The glue barrel on our dispensing head needs a support that also leads the glue out of it. Origin: the wrist's axis, on top of the head's mounting plate; z points up.

The barrel's holder stands upright at x 82, y 24. It has a G1/4 male thread 10 mm long, sealed by an O-ring 13 × 1.5 under a 30 mm face, which lies at z 40. The plate offers two holes for M4 screws from below, at x 44, y 18 and 30. An M5 cap screw stands on it at x 55, y 32, with a head 8.5 mm wide and 5 mm high. The wrist fills a radius of 37.5 mm. A hose fitting with an M5 thread must point toward +y, at z 22.

Glue pressure is 4 bar. Allow for a 20 N knock at the barrel's top, 208 mm above the plate. One per head, 120 a year.

Support and pipe become one block, so there is no extra joint to leak. It is milled from 6061-T6 flat bar, 24 mm wide, and anodised.

Seen from the side it is an L. A foot 12 mm thick stands over the two screws from x 38, just clear of the wrist, to x 50, 0.75 mm short of the M5 screw's head. From it an arm 23 mm high reaches out under the barrel. The knock gives 20 × 0.208 = 4.2 N m at the foot, about 7 MPa in its 12 × 24 mm section.

On top, a G1/4 thread takes the holder, with a 17 mm counterbore, 1.2 mm deep, that squeezes the O-ring. A 4 mm bore leads the glue down, and a 3 mm bore leads it sideways to the M5 port. Below port and bore 2.5 mm of metal remain, and 1.3 mm under the tip of the bore's drill, where 4 bar stresses it by less than 1 MPa. Two blind M4 threads in the foot take the plate's screws.

CAD program (CadQuery, mm):

```python
"""Barrel bracket."""

import cadquery as cq

PITCH = {2.5: 0.45, 3: 0.5, 4: 0.7, 5: 0.8, 6: 1, 8: 1.25, 12: 1.75, 16: 2}  # ISO 261, coarse


def drill(body, places, d, depth, counter=None, tap=0):
    """Blind holes. counter: a counterbore's diameter and depth; tap: the thread's pitch."""
    body = body.cut(places.circle(d / 2).extrude(-depth))
    if counter:
        body = body.cut(places.circle(counter[0] / 2).extrude(-counter[1]))
    if tap:
        body = body.cut(places.circle((d - tap) / 2).extrude(-(depth + 2 * tap)))
    return body


def tapped(body, places, m, depth):
    return drill(body, places, m, depth, tap=PITCH[m])


VALVE_AT = (80, 24, -58)  # the glue valve, under the plate; only its y is used here, which is the barrel's too
BARREL_X, BRACKET_X, BRACKET_Z, BRACKET_WIDE, BRACKET_PORT = 82, (38, 50, 94), (17, 40), 24, 22
BRACKET_BOLTS = [(44, VALVE_AT[1] + side * 6) for side in (-1, 1)]
OUTLET = {"d": 13.157, "pitch": 1.337, "long": 10, "seal": (17, 1.2)}  # G1/4, ISO 228

BARREL_SEAT = cq.Workplane("XY", origin=(BARREL_X, VALVE_AT[1], BRACKET_Z[1]))
BRACKET_OUTLET = cq.Workplane("ZX", origin=(BARREL_X, VALVE_AT[1] + BRACKET_WIDE / 2, BRACKET_PORT))
BRACKET_FOOT = cq.Workplane("YX").pushPoints([(y, x) for x, y in BRACKET_BOLTS])


def make_barrel_bracket():
    """Carries the barrel's holder by its thread, and leads the glue to a port in the bracket's side."""
    (back, foot, nose), (under, top) = BRACKET_X, BRACKET_Z
    bracket = (
        cq.Workplane("XZ", origin=(0, VALVE_AT[1] + BRACKET_WIDE / 2, 0))
        .polyline([(back, 0), (foot, 0), (foot, under), (nose, under), (nose, top), (back + 6, top), (back, top - 14)])
        .close()
        .extrude(BRACKET_WIDE)
        .edges(cq.selectors.NearestToPointSelector((foot, VALVE_AT[1], under)))
        .fillet(6.5)
        .edges("|Y and >X")
        .fillet(2)
    )
    bracket = drill(bracket, BARREL_SEAT, OUTLET["d"], OUTLET["long"] + 2, counter=OUTLET["seal"], tap=OUTLET["pitch"])
    bracket = drill(bracket, BARREL_SEAT, 4, top - BRACKET_PORT + 2.5)
    bracket = tapped(bracket, BRACKET_OUTLET, 5, 5.5)
    bracket = drill(bracket, BRACKET_OUTLET, 3, BRACKET_WIDE / 2)
    bracket = tapped(bracket, BRACKET_FOOT, 4, 11.5)
    return bracket


result = make_barrel_bracket()
```
